- Takes the play out of a pinned joint between a test grip's stem and its adapter.
- Datum: the adapter's end face, on the common axis.
- Adapter: 37 mm outside, 16 mm bore; the ring presses on its end face.
- Stem: male thread M18 × 1.5, from 1 to 18 mm away from that face.
- A lock nut on the stem starts 22 mm from the face.
- Load: the tightening force, plus up to 1 kN when the machine pushes.
- Tightened and released with a hook spanner from any side, often; indoors.
- Quantity: 600 a year.

Frequent tightening against a steel face calls for a tough thread and a square end. I turn and tap the ring from C45 bar, part it off, and black it.

At 9 mm high it has six turns of the M18 × 1.5 thread. The stem's thread is 17 mm long, so the ring can still move 9 mm away from the adapter before its far side reaches the thread's end, and it stays clear of the lock nut.

The outside is 38 mm, just over the adapter's 37 mm, so the spanner finds the ring's edge. Four notches, 6 mm wide and 2 mm deep, are milled across the rim. One always faces within 45° of the operator. Both outer edges have 1 mm chamfers for the hand.

CAD program (FreeCAD, mm):

```python
"""Lock ring."""

import FreeCAD as App
import Part
from FreeCAD import Vector

RING_D = 38
RING_H = 9
RING_THREAD = 18
RING_NOTCH = (6, 2)


def disc(diameter, z0, z1):
    return Part.makeCylinder(diameter / 2, abs(z1 - z0), Vector(0, 0, min(z0, z1)))


def end_rims(part):
    """The largest circle at each end of a round piece."""
    circles = [e for e in part.Edges if isinstance(e.Curve, Part.Circle)]
    heights = [e.CenterOfMass.z for e in circles]
    return [
        max((e for e in circles if abs(e.CenterOfMass.z - z) < 1e-4), key=lambda e: e.Curve.Radius)
        for z in (min(heights), max(heights))
    ]


ring = disc(RING_D, -RING_H, 0)
ring = ring.makeChamfer(1, end_rims(ring))
ring = ring.cut(disc(RING_THREAD, -RING_H, 0))

notch = Part.makeBox(
    2 * RING_NOTCH[1],
    RING_NOTCH[0],
    2 * RING_H,
    Vector(RING_D / 2 - RING_NOTCH[1], -RING_NOTCH[0] / 2, -1.5 * RING_H),
)  # for a hook spanner
for i in range(4):
    ring = ring.cut(notch.rotated(Vector(0, 0, 0), Vector(0, 0, 1), i * 90))

result = ring
Part.show(result)
```
